A screen printing machine shuts its screen onto a table in every cycle, close to the operator's hands. A flap along the table's front edge has to stop it when a hand touches the flap.

Sizes in mm, from the middle of the table's front top edge:
- One steel hinge lug, welded to its underside, carries the flap. Its flat top is 34 wide, lies 8.5 below the datum and runs from 6 to 38 in front.
- The hinge pin is 14 in front and 16 below. The flap's front swings down by 12 degrees without touching the table.
- A 20 N push must trip the switch, even at an end. The flap may give by 2 there.
- Screen clamps pass 0.5 above the table, so the flap stays below table level throughout.
- Two knobs, 38 across, sit lower down at 275 to each side. Fingers reach them from above. The table shifts by up to 10 each way and takes the flap along, while the knobs stay.
- Hands, ink and wash-up fluid touch it, and it must catch the eye.
- 200 a year.

The flap must feel a light push along its whole length, yet it hangs on one lug 34 mm wide. I fold it from 1.52 mm DC01 sheet, 500 mm long and 64.5 mm deep, with a flange of 12 mm at the back and one of 9 mm at the front.

The flanges do the work. With 20 N at the middle of an end, 233 mm from the lug, the bending is 20 x 233³ / (3 x 210,000 x 850) = 0.5 mm. A flat strip has only 19 mm⁴ and would bend by about 21 mm.

The top lies 7 mm under the table's surface. About the hinge pin that I ask for below, the back edge sinks at full swing, to about 12 mm below it, and the gap of 1.5 mm to the table doesn't shrink. With the table in mid-travel, the ends stop 6 mm short of the knobs. With it 10 mm to one side, an end reaches 4 mm over a knob, and the other 34 mm stay open to the fingers.

The hinge pin can't stay 14 mm in front of the table: the flap's back 12.5 mm would lie behind it, and no push there could trip the switch. Just in front of the pin, 20 N would have too little leverage. I ask the designers of the hinge and the table to put the pin behind the flap, 20 mm behind the table's front edge and 23 mm below its top. The lug reaches back to it under the flap's back flange, which ends 19 mm below the table's top, and the bearing sits in a recess 32 mm deep in the table's solid front bar. A 20 N push on the back edge then turns the flap with 20 x 21.5 = 430 N mm. The spring must hold up the lug and the flap's own 4.7 x 52.6 = 247 N mm, and together with the switch yield to 430 more. At 12 degrees the lug sinks 10 mm over the switch instead of 3, and 12 mm at its front end. I ask for that room in the block below, and for a lever switch, again with positive opening, in place of the plunger switch, which takes only 4 mm. Until the pin has moved, the flap isn't released for making.

Laser cutting and two bends need no tooling at 200 a year. Cut edges are broken by 0.3 mm for the hands, and the flap is powder coated red.

CAD program (build123d, mm):

```python
"""Safety flap."""

from build123d import *

X, Y, Z = Vector(1, 0, 0), Vector(0, 1, 0), Vector(0, 0, 1)
SHEET = 1.52
EDGE_BREAK = 0.3  # on cut edges that a hand meets
FLAP_W = 500
FLAP_D = 66
FLAP_Z = -7


def across(width, middle=0):
    return middle - width / 2, middle + width / 2


def outline(*corners):
    """A sketch through corners (u, v) or (u, v, radius)."""
    with BuildSketch(mode=Mode.PRIVATE) as sketch:
        Polygon(*(corner[:2] for corner in corners), align=None)
        for corner in corners:
            if len(corner) == 3:
                fillet(sketch.vertices().sort_by_distance((*corner[:2], 0))[0], corner[2])
    return sketch.sketch


def folded(t, *path):
    """The section of a sheet that lies left of the path, bent to an inside radius of one thickness."""
    points = [Vector(point) for point in path]
    lefts = [Z.cross(b - a).normalized() for a, b in zip(points, points[1:])]
    near, far = [], []
    for point, before, after in zip(points, lefts[:1] + lefts, lefts + lefts[-1:]):
        other, turn = point + (before + after) * (t / (1 + before.dot(after))), before.cross(after).Z
        radii = [(), ()] if abs(turn) < 1e-6 else [(2 * t,), (t,)] if turn > 0 else [(t,), (2 * t,)]
        near.append((point.X, point.Y, *radii[0]))
        far.append((other.X, other.Y, *radii[1]))
    return outline(*near, *reversed(far))


def prism(sketch, axis, span, mode=Mode.ADD):
    """Extrudes a sketch over a span of an axis. The sketch shows y and z for "X", x and z for "Y", x and y for "Z"."""
    plane, way = {"X": (Plane.YZ, X), "Y": (Plane.XZ, Y), "Z": (Plane.XY, Z)}[axis]
    extrude(Pos(way * min(span)) * (plane * sketch), max(span) - min(span), dir=way, mode=mode)


def safety_flap_blank():
    with BuildPart() as flap:
        prism(folded(SHEET, (-1.5, FLAP_Z - 12), (-1.5, FLAP_Z), (-FLAP_D, FLAP_Z), (-FLAP_D, FLAP_Z - 9)), "X", across(FLAP_W))
    return flap.part


blank = safety_flap_blank()
t = SHEET

through = lambda edge: abs(edge.length - t) < 0.001
with BuildPart() as sheet:
    add(blank)
    cuts = sheet.faces().filter_by(lambda face: any(map(through, face.edges())))
    chamfer([edge for edge in cuts.edges() if not through(edge) and not edge.is_closed], EDGE_BREAK)

result = sheet.part
```
